- Seals a cast belt cover against the side of a robot's wrist. Each robot has two such joints: 600 pieces a year.
- Datum: the wrist's bending axis, x toward the forearm.
- The cover's edge is a nose of R50 about the datum, which runs through R60 hollows into straight sides at y ±43 and ends at x 213 with R10 corners. Its wall is 3.5 thick.
- M3 screws pass through three outside ears of R6 at (0, 55), (-55, 0) and (0, -55), and through four inside bosses at (139, ±36) and (204, ±36).
- Inside, a reducer flange needs a clear diameter of 91 about the datum.
- Both faces are machined and are drawn to 0.8 apart.
- Dust, splashes and traces of grease; IP54.

Both faces are flat and machined, so a flat gasket of 1 mm nitrile rubber is enough. Drawn down to 0.8 mm it is squeezed by a fifth, and nitrile stands the grease.

The rim follows the cover's edge and is 4 mm wide. It covers the 3.5 mm wall and leaves 92 mm clear around the reducer flange. The four inner screws lie too far in for so narrow a rim, so each has a 12 mm round pad joined to it. The three outer screws have ears of the same shape as the cover's. All seven holes are 3.4 mm, 0.2 mm clear of the screws all round.

It is cut by laser, which needs no tool. The shape is the same above and below its centre line, so one piece fits either side of the wrist.

The model, in CadQuery:

```python
"""Wrist gasket."""

import math
import cadquery as cq


def polar(r, degrees, centre=(0, 0)):
    return (centre[0] + r * math.cos(math.radians(degrees)), centre[1] + r * math.sin(math.radians(degrees)))


def grid(us, vs):
    return [(u, v) for k, u in enumerate(us) for v in (vs if k % 2 == 0 else vs[::-1])]


def inset(outline, by):
    return [(u, v, r - by) for u, v, r in outline]


CLEAR = {3: 3.4}
GASKET = 1
FORK_L = 215
FORK_R = 50
FORK_HALF_H = 43
EAR_AT, EAR_R = 55, 6
EARS = [polar(EAR_AT, a) for a in (90, 180, 270)]
WRIST_BOSSES = grid((139, 204), (-36, 36))


def bends(outline):
    """For each circle of an outline: where the band meets it, its middle and where it leaves."""
    headings = []
    for a, b in zip(outline, outline[1:] + outline[:1]):
        headings.append(math.degrees(math.atan2(b[1] - a[1], b[0] - a[0]) - math.asin((b[2] - a[2]) / math.dist(a[:2], b[:2]))))
    found = []
    for (u, v, r), come, go in zip(outline, headings[-1:] + headings[:-1], headings):
        angle = (go - come) % 360 if r > 0 else -((come - go) % 360)
        found.append([polar(r, come - 90 + angle * f, (u, v)) for f in (0, 0.5, 1)])
    return found


def band(outline):
    turns = bends(outline)
    wire = cq.Workplane("XY").moveTo(*turns[-1][2])
    for meet, middle, leave in turns:
        wire = wire.lineTo(*meet).threePointArc(middle, leave)
    return wire.close()


def fork_outline(end, corner):
    blend = 60
    reach = math.sqrt((FORK_R + blend + 1) ** 2 - (FORK_HALF_H + blend) ** 2)
    return [(0, 0, FORK_R), (reach, -FORK_HALF_H - blend, -blend), (end - corner, corner - FORK_HALF_H, corner),
            (end - corner, FORK_HALF_H - corner, corner), (reach, FORK_HALF_H + blend, -blend)]


def ear_outline(spot):
    return [(*spot, EAR_R), (spot[0] * 0.6, spot[1] * 0.6, 2.5 * EAR_R)]


rim = fork_outline(FORK_L - 2, 10)
gasket = band(rim).extrude(GASKET)
for spot in EARS:
    gasket = gasket.union(band(ear_outline(spot)).extrude(GASKET))
gasket = gasket.cut(band(inset(rim, 4)).extrude(GASKET))
gasket = gasket.union(cq.Workplane("XY").pushPoints(WRIST_BOSSES).circle(12 / 2).extrude(GASKET))
gasket = gasket.cut(cq.Workplane("XY").pushPoints(EARS + WRIST_BOSSES).circle(CLEAR[3] / 2).extrude(GASKET))

result = gasket
```
